A control box of 12 kg sits on two bars that bridge a machine's frame from front to rear. Both bars should be alike; 60 a year.

Distances run rearward from the middle of the front support, which is a bar 25 mm wide. The rear support is the upper edge of a 12 mm plate, its middle at 393.5 mm. Both are at the same height. For each bar they have an M6 thread from above: in front 2.5 mm behind the datum, at the rear in the middle of the plate. The box's floor lies flat on top, 15 mm above the supports, and has two M6 holes over each bar, at 102.5 and 257.5 mm. A sheet apron hangs 10.5 mm ahead of the datum and must not be touched.

Underneath, an earth lead ends at 147.5 mm and a motor lead is held at 197.5 mm; both need an M4 fixing. Lifting the machine briskly raises the load to 1.6 times the box's weight.

Half of 12 kg at 1.6 times its weight is 94 N on each bar. Taken at mid-span over 391 mm, that is 9,200 N mm. A flat bar of 30 x 15 mm, less a 6 mm hole, has 900 mm³, so it sees 10 MPa and sags 0.2 mm. The 15 mm height is given; the 30 mm width gives the box a steady seat.

It is sawn from aluminium 6061-T6 to 430 mm. The front end stops 3 mm behind the apron; the rear end runs on past the plate.

All holes are drilled from the top in one go. The two M6 screws into the supports have counterbores 6.5 mm deep, because the box lies flat over them; 8.5 mm remains under the heads. The box's two M6 threads and the two M4 threads go right through, so the M4 pair can be used from below. Both bars get every hole, and so either fits left or right.

CAD program (build123d, mm):

```python
"""Bearer. One of two bars under the box. Its underside is z = 0; y runs rearward, and the middle of the front support is at y = 172.5"""

from dataclasses import dataclass
from build123d import *

Z = Vector(0, 0, 1)
PITCH = {3: 0.5, 4: 0.7, 5: 0.8, 6: 1, 8: 1.25, 10: 1.5}
CLEARANCE = {3: 3.4, 4: 4.5, 5: 5.5, 6: 6.6, 8: 9, 10: 11}
COUNTERBORE = {4: 8, 5: 10, 6: 11, 8: 18}
SINK = 2.24  # head of ISO 10642 over its thread
LEAD_IN = 0.5
PLATE = 12
SIDE_TOP = 215
REAR_Y = 560
BAR = 25
BEARER_W = 30
BEARER_H = 15
BEARER_FROM = 165
BEARER_TO = 595
BEARER_BOLT = 175
BEARER_EARTH = 320
BEARER_CLIP = 370
BOX_AT = Vector(0, 410, SIDE_TOP + BAR + BEARER_H)
BOX_BOLT_Y = (-135, 20)


@dataclass
class Holes:
    """A row of like holes: their mouths, the way that the drill goes, and how deep.
    kind: clear, sunk or bored (for a screw of that size), tapped (through), blind (tapped so deep), plain, dowel (reamed), seat (bored)."""

    kind: str
    size: float
    at: list
    way: Vector
    depth: float
    fine: float = 0
    through: bool = True

    @property
    def pitch(self):
        return self.fine or PITCH[self.size]

    @property
    def head_depth(self):
        return self.size + 0.5 if self.kind == "bored" else 0


def top(kind, size, points, thickness, depth=None, fine=0):
    """Holes that enter a plate from its face at z = thickness."""
    return Holes(kind, size, [(u, v, thickness) for u, v in points], -Z, depth or thickness, fine, not depth)


def drill(*rows):
    """Cuts rows of holes from the part that is being built."""
    sunk = dict(align=(Align.CENTER, Align.CENTER, Align.MIN), mode=Mode.SUBTRACT)
    for row in rows:
        with Locations(*[Plane(p, z_dir=row.way) for p in row.at]):
            Cylinder((CLEARANCE[row.size] if row.kind in ("clear", "sunk", "bored") else row.size) / 2, row.depth, **sunk)
            if row.kind == "sunk":
                Cone(SINK * row.size / 2, row.size / 2, (SINK - 1) * row.size / 2, **sunk)
            elif row.kind == "bored":
                Cylinder(COUNTERBORE[row.size] / 2, row.head_depth, **sunk)
            elif row.kind == "blind":
                Cylinder(round(row.size - row.pitch, 1) / 2, row.depth + 3 * row.pitch, **sunk)
            elif row.kind == "seat":
                Cone(row.size / 2 + LEAD_IN, row.size / 2, LEAD_IN, **sunk)


def block(x0, x1, y0, y1, z0, z1, mode=Mode.ADD):
    with Locations(((x0 + x1) / 2, (y0 + y1) / 2, (z0 + z1) / 2)):
        Box(abs(x1 - x0), abs(y1 - y0), abs(z1 - z0), mode=mode)


BEARER_HOLES = dict(
    frame=top("bored", 6, [(0, BEARER_BOLT), (0, REAR_Y + PLATE / 2)], BEARER_H),
    box=top("tapped", 6, [(0, BOX_AT.Y + y) for y in BOX_BOLT_Y], BEARER_H),
    earth=top("tapped", 4, [(0, BEARER_EARTH)], BEARER_H),
    clip=top("tapped", 4, [(0, BEARER_CLIP)], BEARER_H),
)

with BuildPart() as part:
    block(-BEARER_W / 2, BEARER_W / 2, BEARER_FROM, BEARER_TO, 0, BEARER_H)
    drill(*BEARER_HOLES.values())

result = part.part
```
